Fixed to the shaft of a three-position switch, this part ends the travel at both outer positions and trips a limit switch at each. Millimetres from the shaft axis, heights from the chassis face:

- Shaft: 9.95 diameter with flats 7.95 apart, which face along the part's middle direction. A 1 mm chamfer starts at height 1.
- It sits between a bush flange at height 1 and a 14 mm spacer at 7.35.
- It swings 60° each way from the middle.
- Stops: two posts, 8.5 diameter and 5 high, 11.3 along the middle direction and 43.1 to either side.
- Limit switch buttons: 23.5 out along the part at each end position, height 4.2, pressed home in the plane where the part meets the stop.
- Loads: 18 N m by hand against a stop, and a 1.4 J spring snap at each change, for 2,000 changes.
- Nothing may sweep beyond 51.
- Yearly need: 1,500.

One straight arm can do both jobs. Each flank presses a switch button 23.5 mm from the axis and meets a stop post at 43 mm, so one straight face sets both.

The posts' positions put the flanks 7.5 mm either side of the centre line, so the arm is 15 mm wide. It is 47 mm long: 4 mm past the contact line, of which the 2 mm corner radius takes the last 2. It sweeps 47.3 mm, inside the 51 allowed.

A hand's 18 N m puts 18 / 0.043 = 419 N on a post. Where the arm leaves its 24 mm hub, that bends it to 419 x 33.6 / 238 = 59 MPa, which is little. The shaft's flats are the hard spot: with 5.35 mm of grip, 18,000 / (2/3 x 3² x 5.35) = 560 MPa at their edges. Mild steel would yield there, so I laser cut the arm from 6.35 mm tempered 42CrMo4 plate, then drill and broach the hole. The 1.4 J blow against the stops has to be tested.

The part in CadQuery (millimetres):

```python
"""Index cam. Its flanks meet the limit switches and the stops.

z = 0 is its underside, 1 mm above the chassis face. The arm lies along +x, the middle direction.
"""

import math

import cadquery as cq

HEAVY = 6.35
SHAFT_D = 10
SHAFT_FLATS = 8
ARM = 7.5
ARM_LENGTH = 43


def double_d(d=SHAFT_D, flats=SHAFT_FLATS):
    x = flats / 2
    y = math.sqrt((d / 2) ** 2 - x**2)
    return (
        cq.Workplane("XY")
        .moveTo(x, -y)
        .lineTo(x, y)
        .threePointArc((0, d / 2), (-x, y))
        .lineTo(-x, -y)
        .threePointArc((0, -d / 2), (x, -y))
        .close()
        .extrude(HEAVY)
    )


arm = (
    cq.Workplane("XY")
    .box(ARM_LENGTH + 4, 2 * ARM, HEAVY, centered=(False, True, False))
    .edges("|Z")
    .fillet(2)
)

cam = cq.Workplane("XY").circle(12).extrude(HEAVY).union(arm).cut(double_d())

result = cam
```
